A desktop robot arm stands on this part, which ties it to a school's slotted bench. Datum: the arm's vertical turning axis, at the part's upper face.

- The arm's foot has six M4 screws at (±39.8, 23), (0, 46), (±39.8, -82) and (0, -105) mm. They reach 6 mm below the foot.
- Two 3 mm dowels, 8 mm long, place the foot at (-49, 20.5) and (-49, -79.5). They stand up 4 mm.
- The bench takes M5 x 16 screws, which need 8 mm in its slot nuts. Slots run along x or y, up to 30 mm apart.
- A valve's bracket stands on the bench beyond y = -138. The valve overhangs toward the arm, 14 mm above the bench.
- Load: 80 N sideways, 617 mm above the upper face.
- Indoor use; 2,500 a year.

The M5 screws set the thickness: 16 mm less 8 in the nut leaves 8 mm. That also gives the M4 screws their 6 mm of thread and lets the dowel holes end blind, 4 mm deep.

I laser-cut 6061 plate, 200 x 230 mm, then drill, tap and ream it in a jig, tumble it, and paint it with the threads and dowel holes plugged. The edge at y = -132 stays 6 mm clear of the valve's bracket.

Four slots run along y near the sides and four along x near the ends. Each is 38 x 6 mm, so an M5 screw can move 33 mm and always finds a bench slot, whichever way the slots run.

The push tips the plate with 80 x 0.625 = 50 N m. In the end slots the screws may stand only 83 mm apart, so two of them share 50 / 0.083 = 600 N, which is light work for M5. Corners have an 8 mm radius. There are also six plain 4.5 mm holes.

The model, in build123d:

```python
"""Mounting plate. z = 0 is its underside on the arm's turning axis; the upper face, the brief's datum, lies at z = 8."""

import math
from types import SimpleNamespace as Sizes
from build123d import *

PLATE_T = 8
LEAD_IN = 0.3
SEAT_LEAD_IN = 0.5
PITCH = {2.5: 0.45, 3: 0.5, 4: 0.7, 5: 0.8, 6: 1, 8: 1}
CLEAR = {2.5: 2.9, 3: 3.4, 4: 4.5, 5: 5.5, 6: 6.6}
DOWEL_D = 3
DOWEL_L = 8
O_GROOVE_W = 1.5
BASE_R = 51.5
BASE_L = 162
BASE_Y = BASE_R - BASE_L / 2
FOOT_R = 46
FOOT_ANGLES = range(30, 360, 60)
LID_R = 42
LID_ANGLES = (60, 120, 240, 300)
FEET, LID_SCREWS = ([(r * math.cos(math.radians(a)), r * math.sin(math.radians(a)) + (2 * BASE_Y if a > 180 else 0)) for a in angles]
                    for r, angles in ((FOOT_R, FOOT_ANGLES), (LID_R, LID_ANGLES)))
FOOT_PINS = [(-49, BASE_Y + side * 50) for side in (1, -1)]
PLATE_W, PLATE_L, PLATE_Y = 200, 230, -17
PLATE_SLOTS = [(x * 89, y * 88, 90) for x in (-1, 1) for y in (-1, 1)] + [(x * 58, y * 105, 0) for x in (-1, 1) for y in (-1, 1)]
PLATE_SLOT_L = 38
PLATE_HOLES = [(x * 59, y * 90) for x in (-1, 1) for y in (-1, 1)] + [(-89, 0), (89, 0)]


def frame(origin, z_dir, x_dir=None):
    return Plane(origin, x_dir=x_dir, z_dir=z_dir).location


def point(place, *xyz):
    return (place * Pos(*xyz)).position


def way(place, *xyz):
    return point(place, *xyz) - place.position


def polar(r, angle, z=0):
    return (r * math.cos(math.radians(angle)), r * math.sin(math.radians(angle)), z)


def cone(r, z0, z1, slope=0.0, x=0, y=0, turn=0):
    """A round of radius r at z0 that grows by slope on its way to z1."""
    plane, h = Plane((x, y, z0), x_dir=polar(1, turn), z_dir=(0, 0, z1 - z0)), abs(z1 - z0)
    return Solid.make_cone(r, r + slope * h, h, plane) if slope else Solid.make_cylinder(r, h, plane)


def polygon(points, plane=Plane.XY):
    return plane * Face(Wire.make_polygon([(*p, 0) for p in points]))


def cut(kind, place, at, d, depth, through=True, over=0, lead=0, spare=1, run=(0, 0, 0)):
    """A machined round that starts at a point of a frame and goes depth along its z: seat (H7), pocket, slot, groove, mark, spot, drill, ream or tap.

    lead: the chamfer at its mouth; spare: how far the drill goes on beyond a reamer; run: from one end of a slot to the other."""
    return Sizes(kind=kind, at=point(place, *at), along=way(place, 0, 0, math.copysign(1, depth)), d=d, depth=abs(depth), through=through, over=over, spare=spare,
                 run=way(place, *run), lead=lead or {"seat": SEAT_LEAD_IN, "ream": LEAD_IN}.get(kind, 0))


def drilled_depth(c):
    return c.depth + (3 * PITCH[c.d] if c.kind == "tap" else c.spare if c.kind == "ream" else 0)


def drilled_d(c):
    return round(c.d - 0.2, 1) if c.kind == "ream" else round(c.d - (PITCH[c.d] - 0.001 if c.kind == "tap" else 0), 2)


def slot(c):
    mouth = Plane(c.at + c.run / 2, x_dir=c.run, z_dir=c.along)
    with BuildPart() as room:
        with BuildSketch(mouth):
            SlotCenterToCenter(c.run.length, c.d)
        extrude(amount=c.depth)
        if c.lead:
            with BuildSketch(mouth):
                SlotCenterToCenter(c.run.length, c.d + 2 * c.lead)
            extrude(amount=2 * c.lead, taper=45)
    return room.part


def machine(cuts):
    """Takes the cuts out of the piece that is being built."""
    for c in cuts:
        if c.kind == "slot":
            add(slot(c), mode=Mode.SUBTRACT)
            continue
        line = [(0, -c.over), (c.d / 2, -c.over), (c.d / 2, c.depth), (0, c.depth)]
        if c.kind == "groove":
            line = [((c.d + side * O_GROOVE_W) / 2, z) for side, z in ((-1, 0), (1, 0), (1, c.depth), (-1, c.depth))]
        if not c.through:
            r, end = drilled_d(c) / 2, drilled_depth(c)
            line[3:] = [(r, c.depth), (r, end), (0, end + r * math.tan(math.radians(20)))]
        add(frame(c.at, c.along) * Solid.revolve(polygon(line, Plane.XZ), 360, Axis.Z), mode=Mode.SUBTRACT)
        if c.lead:
            add(frame(c.at, c.along) * cone(c.d / 2 + c.lead + 0.05, -0.05, c.lead + 0.1, -1), mode=Mode.SUBTRACT)


def plate_sketch():
    with BuildSketch() as flat:
        with Locations((0, PLATE_Y)):
            RectangleRounded(PLATE_W, PLATE_L, 8)
            with Locations(*[Pos(x, y) * Rot(0, 0, angle) for x, y, angle in PLATE_SLOTS]):
                SlotOverall(PLATE_SLOT_L, 6, mode=Mode.SUBTRACT)
    return flat.sketch


def plate_cuts():
    return [*(cut("tap", Pos(), (x, y, PLATE_T), 4, -PLATE_T) for x, y in FEET),
            *(cut("ream", Pos(), (x, y, PLATE_T), DOWEL_D, -DOWEL_L / 2, through=False, spare=0) for x, y in FOOT_PINS),
            *(cut("drill", Pos(), (x, y + PLATE_Y, PLATE_T), CLEAR[4], -PLATE_T) for x, y in PLATE_HOLES)]


with BuildPart() as plate:
    extrude(plate_sketch(), PLATE_T)
    machine(plate_cuts())

result = plate.part
```
